The plastic links of a small robot's track need a hinge pin. It is fitted from the outer side and must stay put while driving, yet a teacher must be able to pull it out with pliers.

Measured inward from the link's outer face:
- The hinge is 42.5 mm long.
- The first 7.25 mm is a solid lug, 3.5 mm across, with a 1.25 mm bore that flares to 1.85 mm at its mouth. The pin may grip only here.
- Four tongues of the next link, each 4 mm wide, are centred at 9.5, 19.2, 27.5 and 37.5 mm. Their bores are 1.4 mm and must turn freely. Between them the bore is 1.25 mm.
- The pin must not show at the inner end, and may stand out 1 mm at the outer face.

Track pull is 11 N. Floors are dry and dusty. The yearly need is 530,000.

Half a million small headed pins a year suit cold heading from wire, which wastes almost no metal. I use C10C steel, blackened against rust.

The shank is 1.2 mm, free in both bore sizes. Even if one section took the whole 11 N, the shear would be 11 / 1.13 mm² = 10 MPa, so the bores set the diameter, not strength.

The length under the head is 42 mm, which keeps the tip 0.5 mm inside the hinge. An 0.8 mm point tapers to 0.6 mm and finds its way through bores that do not quite line up.

Only the last 4 mm under the head grip. They are upset to a mean of 1.3 mm and knurled, so they bite into the lug and leave the tongues free. The head is 2.4 mm across and 0.5 mm thick. It covers the flared mouth, stops the pin at the right depth and gives pliers a hold.

The part in OpenSCAD (millimetres):

```openscad
// Track pin. Its point finds the bores of knuckles and tongues; the knurl under its head grips in the lug.
//
// z runs outward from the tip at 0; the link's outer face, where the head stops, is at z = 42.

$fn = 96;

// it stops on the lug, and pliers draw the pin by it
PIN_HEAD_D = 2.4;
PIN_HEAD_H = 0.5;
PIN_HEAD_EDGE = 0.2;

PIN_D = 1.2;
PIN_L = 42;
PIN_GRIP_L = 4;
PIN_GRIP_RAMP = 0.2;
PIN_TIP_D = 0.6;
PIN_POINT_L = 0.8;
PIN_GRIP_D = 1.3;  // the knurl's mean diameter; its crests stand at 1.45 and bite 0.1 a side into the lug

// half section (radius, z)
PIN_OUTLINE = [
    [0, 0],
    [PIN_TIP_D / 2, 0],
    [PIN_D / 2, PIN_POINT_L],
    [PIN_D / 2, PIN_L - PIN_GRIP_L - PIN_GRIP_RAMP],
    [PIN_GRIP_D / 2, PIN_L - PIN_GRIP_L],
    [PIN_GRIP_D / 2, PIN_L],
    [PIN_HEAD_D / 2, PIN_L],
    [PIN_HEAD_D / 2, PIN_L + PIN_HEAD_H - PIN_HEAD_EDGE],
    [PIN_HEAD_D / 2 - PIN_HEAD_EDGE, PIN_L + PIN_HEAD_H],
    [0, PIN_L + PIN_HEAD_H]
];

module pin() {
    rotate_extrude()
        polygon(PIN_OUTLINE);
}

pin();
```
